A tracked robot's drive motor hangs on a fixed axle, and this part must stop that axle from turning in the hull. The axle is 24.9 mm in diameter with two flats 21 mm apart, level when fitted. It is pushed in endwise through a welded steel boss, 44 mm in diameter, whose flat inner face carries the part; from that face the flats run on for 14.2 mm. Taking the axle's centre as datum, the nose wall is 42 mm ahead, and a straight key can come only from below, on a line 21 mm ahead and 6.35 mm in from the boss face. The torque reaches 80 N·m and reverses, so no play may remain in service. The axle must come out again for repair. 600 are needed a year.

Reversing torque without play calls for a grip that closes after the axle is in. I use a slit clamp of S355, laser cut and welded to the boss on the side away from its slit, so that the jaws can move.

The opening is 21.3 mm across its flats: 0.3 mm of play for entry, which an M8 screw removes. The screw sits 21 mm ahead of the centre, in line with the key. It has a 9 mm hole in the lower jaw and its thread in the upper one.

The plate is 12.7 mm thick. If the flats alone take 80 N·m, the pressure at their edges peaks near 210 MPa; half the thickness would double that, past yield. The 9 mm hole also needs it, with 1.85 mm left on each side. The slit is 2 mm wide, and the ears reach 29 mm, which leaves 3.5 mm beyond the hole.

CAD program (FreeCAD, mm):

```python
"""Axle clamp, drawn about the axle's centre: x points ahead, y up. Its back is welded to the boss; the screw draws both jaws on to the axle's flats."""

import FreeCAD as App
import Part
from FreeCAD import Vector

SLAB = 12.7
CLEAR = {3: 3.4, 4: 4.5, 5: 5.5, 6: 6.6, 8: 9, 10: 11, 12: 13.5, 16: 17.5}  # ISO 273 medium
JOURNAL_D = 25
AXLE_FLATS = 21
CLAMP_R = 19
CLAMP_EAR = (29, 13)
CLAMP_SLIT = 2
CLAMP_SCREW_X = 21
CLAMP_PLAY = 0.3  # over the axle's flats, until the screw draws the jaws shut


def clamp_blank():
    reach, high = CLAMP_EAR
    blank = Part.makeCylinder(CLAMP_R, SLAB)
    blank = blank.fuse(Part.makeBox(reach, 2 * high, SLAB, Vector(0, -high, 0)))
    across = AXLE_FLATS + CLAMP_PLAY
    bore = Part.makeCylinder(JOURNAL_D / 2 + 0.2, SLAB)
    bore = bore.common(Part.makeBox(2 * JOURNAL_D, across, SLAB, Vector(-JOURNAL_D, -across / 2, 0)))
    slit = Part.makeBox(reach, CLAMP_SLIT, SLAB, Vector(0, -CLAMP_SLIT / 2, 0))
    return blank.cut(bore).cut(slit).removeSplitter()


clamp = clamp_blank()
for d, way in ((CLEAR[8], -1), (8, 1)):
    clamp = clamp.cut(Part.makeCylinder(d / 2, CLAMP_EAR[1], Vector(CLAMP_SCREW_X, 0, SLAB / 2), Vector(0, way, 0)))

result = clamp
Part.show(result)
```
